Connector panel on top of a robot's arm, where the main conduit ends and the tool's leads begin.

- Datum: the conduit's axis (0, 0). Two legs carry the panel on M4 threads at (±19, ±28).
- A plastic roof lies 5 mm above the legs. Its opening runs from x = -27 to 119, ±33 wide up to x = 87, then narrows to ±23. There is 5 mm of room round it under the roof. The panel closes the opening.
- Below stand two 40 mm square motors: one at (78.5, 23), 2.5 mm under the legs' top, and one at (77, -23), 16.5 mm under it.
- To fit: an M32 conduit fitting; three M12 air unions, 14 deep; a 15-pole D-sub, 9 deep; an M16 data socket; a 12 mm button and an 8 mm lamp, 23 deep with tags; an M5 post for a cable clip.
- Pull: 100 N on the conduit, 38 mm up; 20 N on the clip.
- 1,000 a year.

What hangs below the panel decides where each connector goes. The deep ones keep off the motors: the data socket, button and lamp sit behind them at x = 33 to 38, and the three unions ahead of them at x = 109. The D-sub is only 9 mm deep and fits over the lower motor. The clip's post stands between the two, at (84, -3).

The panel is a flat laser-cut plate of 4 mm S235, zinc plated. It laps the opening by 3 mm and leaves 1 mm under the roof. The conduit's pull bends it with about 4,000 N mm, half to each side. Beside the 32.4 mm hole that is 2,000 / (27.6 x 4² / 6) = 27 MPa.

Threads need the thickness more than strength does: the M5 post gets five turns, and the D-sub's M3 posts also screw straight into the plate. The other fittings have clearance holes and their own nuts.

The model, in FreeCAD:

```python
"""User panel."""

import math

import FreeCAD as App
import Part
from FreeCAD import Vector

CLEAR = {3: 3.4, 4: 4.5, 5: 5.5, 6: 6.6, 8: 9, 10: 10.5}


def grid(xs, ys):
    return [(x, y) for x in xs for y in ys]


def both(v):
    return -v, v


CONDUIT_THREAD = 32
DATA_THREAD = 16
UNION_THREAD = 12
BUTTON_THREAD = 12
LAMP_THREAD = 8
DSUB_CUT = (28.8, 11.4)
DSUB_SCREWS = 33.3
LEG_T = 4
PANEL_OUTLINE = [(-30, -36), (88, -36), (122, -25), (122, 25), (88, 36), (-30, 36)]
PANEL_SCREWS = grid(both(19), both(28))
PANEL_UNIONS, PANEL_DSUB = grid([109], (17.5, -17.5, 0)), (66, -19)
PANEL_DATA, PANEL_BUTTON, PANEL_LAMP = (38, 0), (36, -24), (33, 26)  # behind the small motors, with room below for their tags and wires
PANEL_POST = (84, -3)


def prism(points, height, r):
    """A polygon drawn up along z, with its corners rounded."""
    outline = Part.makePolygon([Vector(x, y, 0) for x, y in points + points[:1]])
    solid = Part.Face(outline).extrude(Vector(0, 0, height))
    return solid.makeFillet(r, [e for e in solid.Edges if e.BoundBox.ZLength > height / 2])


def rods(d, z0, z1, places=((0, 0),)):
    return [Part.makeCylinder(d / 2, z1 - z0, Vector(x, y, z0)) for x, y in places]


def dsub_screws(at):
    return [(at[0] + s, at[1]) for s in both(DSUB_SCREWS / 2)]


def dee(size, height, at=(0, 0), r=2.5):
    """The cut for a D-sub's shell, whose sides lean 10 degrees."""
    wide, half = size[0] / 2 - r + r / math.tan(math.radians(40)), size[1] / 2
    narrow = wide - size[1] * math.tan(math.radians(10))
    return prism([(at[0] + x, at[1] + y) for x, y in ((-wide, half), (-narrow, -half), (narrow, -half), (wide, half))], height, r)


panel = prism(PANEL_OUTLINE, LEG_T, 4)
cuts = []
for d, places in ((CONDUIT_THREAD + 0.4, [(0, 0)]), (CLEAR[4], PANEL_SCREWS), (UNION_THREAD + 0.4, PANEL_UNIONS), (BUTTON_THREAD + 0.4, [PANEL_BUTTON]),
                  (LAMP_THREAD + 0.4, [PANEL_LAMP]), (DATA_THREAD + 0.4, [PANEL_DATA]), (3, dsub_screws(PANEL_DSUB)), (5, [PANEL_POST])):
    cuts += rods(d, 0, LEG_T, places)
cuts.append(dee(DSUB_CUT, LEG_T, PANEL_DSUB))

result = panel.cut(cuts)
Part.show(result)
```
